In a honing guide's setting jig, the blade is pushed forward until its edge meets this stop, which slides along a plate and locks at marked stations. Make 6,000 a year.

Datum: the plate's underside at its outer edge; y inwards, z up, x in the blade's direction.

- Plate: 4.5 mm thick. A fence hangs from it, y = 0 to 4, down to z = −4. Beside it a groove in the underside runs from y = 4 to 9.5, 0.8 mm deep.
- Blade: lies along the fence, back at z = −0.2; the edge may be at its top or bottom face, with irons up to 7 mm thick.
- Dimples: 3.3 mm across, at y = 6.8 in the top face. An M4 thumb screw in the stop enters them, pressing with about 400 N when overtightened.
- Scale: on the top face from y = 10.7 inwards.
- At the first station another part stands 5 mm behind the dimple; the edge should stop 8.2 mm behind it, below the plate.

The screw pushes down on the plate, so the stop must wrap round the edge and fence and pull up from below. That makes a C-shaped section with 5 mm back and floor. The back carries 400 N at a lever of 9.5 mm: 3,800 N mm / 39 mm³, plus direct pull, is about 105 MPa. With 3 mm walls it would be about 250 MPa, near the yield of zinc ZA-8. The inner corners have 0.7 mm radii.

The nose is 5 mm wide and runs up in the groove to z = 0.8, so no edge can slip over it. It reaches down to z = −9.3 for edges at the bottom face. Its end is 8.2 mm behind the dimple, while the body is only 9.4 mm long and so clears the part behind.

A pointer reaches 2.1 mm over the scale. The stop has 0.3 mm of sliding play, is die-cast, tapped M4 through 5 mm and chrome plated.

The model, in OpenSCAD:

```openscad
/*
Blade stop. Wraps the plate's edge and fence; the blade's edge meets its nose. As cast it has no hole.

Here y runs outwards from the plate's middle, so the brief's y is 19.3 - y. z is as in the brief, and x = 0 is the screw's axis.
*/

$fn = 96;

ZINC_ROOT_R = 0.3;
PLATE_HALF = 19.3;
PLATE_T = 4.5;
FENCE_W = 4;
FENCE_H = 4;
GROOVE_DEEP = 0.8;
DIMPLE_Y = 12.5;
STOP_W = 9.4;
STOP_WALL = 5;
STOP_TOP = 9.8;
STOP_PLAY = 0.3;
STOP_POINT = 6;
STOP_CHAMFER = 2.7;
STOP_ROOT_R = 0.7;  // back and floor are STOP_WALL thick, and carry the screw's force round these corners
STOP_NOSE = 8.2;  // the face that the blade's edge meets, bevel up or down
NOSE_W = 5;
FENCE_Y = PLATE_HALF - FENCE_W;
STOP_BOTTOM = -FENCE_H - STOP_PLAY - STOP_WALL;
DRAFT = 1;
cast = false;

side = PLATE_HALF + STOP_PLAY / 2;
inner = FENCE_Y - STOP_PLAY / 2;
back = side + STOP_WALL;
floor = -FENCE_H - STOP_PLAY;
roof = PLATE_T + STOP_PLAY;
tip = DIMPLE_Y - STOP_POINT;
web = inner - NOSE_W;
bottom = STOP_BOTTOM;
crest = GROOVE_DEEP - ZINC_ROOT_R;

nose = [
    [inner, crest], [inner - ZINC_ROOT_R, GROOVE_DEEP],
    [web + ZINC_ROOT_R, GROOVE_DEEP], [web, crest],
    [web, bottom + 0.5], [web + 0.5, bottom]
];

profile = concat(
    [[tip, roof]],
    arc([side - STOP_ROOT_R, roof], [side, roof - STOP_ROOT_R], STOP_ROOT_R),
    arc([side, floor + STOP_ROOT_R], [side - STOP_ROOT_R, floor], STOP_ROOT_R),
    arc([inner + STOP_ROOT_R, floor], [inner, floor + STOP_ROOT_R], STOP_ROOT_R),
    nose,
    [
        [back - 1.5, bottom], [back, bottom + 1.5],
        [back, STOP_TOP - STOP_CHAMFER], [back - STOP_CHAMFER, STOP_TOP],
        [tip + 3, STOP_TOP], [tip, roof + 1.5]
    ]
);

// Points of an arc from a to b; it bulges to the left of its path if r > 0, else to the right.
function arc(a, b, r) =
    let (
        half = (b - a) / 2,
        h = norm(half),
        left = [-half.y, half.x] / h,
        centre = (a + b) / 2 - sign(r) * sqrt(r * r - h * h) * left,
        start = atan2(a.y - centre.y, a.x - centre.x),
        sweep = -2 * asin(h / r),
        n = ceil($fn * abs(sweep) / 360)
    )
    concat(
        [a],
        [for (i = [1 : n - 1])
            let (t = start + sweep * i / n)
            centre + abs(r) * [cos(t), sin(t)]],
        [b]
    );

// Moves each side of a counterclockwise outline inwards by d and keeps its corners sharp.
function inset(points, d) =
    let (n = len(points))
    [for (i = [0 : n - 1])
        let (
            p = points[i],
            u = p - points[(i + n - 1) % n],
            v = points[(i + 1) % n] - p,
            nu = [-u.y, u.x] / norm(u),
            nv = [-v.y, v.x] / norm(v)
        )
        p + d * (nu + nv) / (1 + nu * nv)];

// Solid through the sections at xs, in rising order; the y-z outline is full at x = 0 and narrows away from it.
module drafted(outline, xs) {
    n = len(outline);
    last = (len(xs) - 1) * n;
    polyhedron(
        points = [for (x = xs, p = inset(outline, abs(x) * tan(DRAFT))) [x, p.x, p.y]],
        faces = concat(
            [[for (i = [0 : n - 1]) i]],
            [[for (i = [n - 1 : -1 : 0]) last + i]],
            [for (k = [0 : n : last - n], i = [0 : n - 1])
                let (j = (i + 1) % n)
                [k + n + i, k + n + j, k + j, k + i]]
        ),
        convexity = 4
    );
}

module cheek() {
    translate([0, 0, PLATE_T])
        linear_extrude(STOP_TOP)
            polygon(concat(
                arc([1.1, tip + 1.4], [STOP_W / 2, tip + 4.5], -4),
                [[STOP_W, tip + 4.5], [STOP_W, tip - 0.2], [0.1, tip - 0.2]]
            ));
}

module stop() {
    difference() {
        union() {
            drafted(profile, [-STOP_W / 2, 0, STOP_W / 2]);
            drafted(concat(nose, [[inner, bottom]]), [-STOP_NOSE, -STOP_W / 2]);
        }

        cheek();
        mirror([1, 0, 0]) cheek();

        if (!cast)
            translate([0, DIMPLE_Y, PLATE_T])
                cylinder(r = 2, h = STOP_TOP);
    }
}

stop();
```
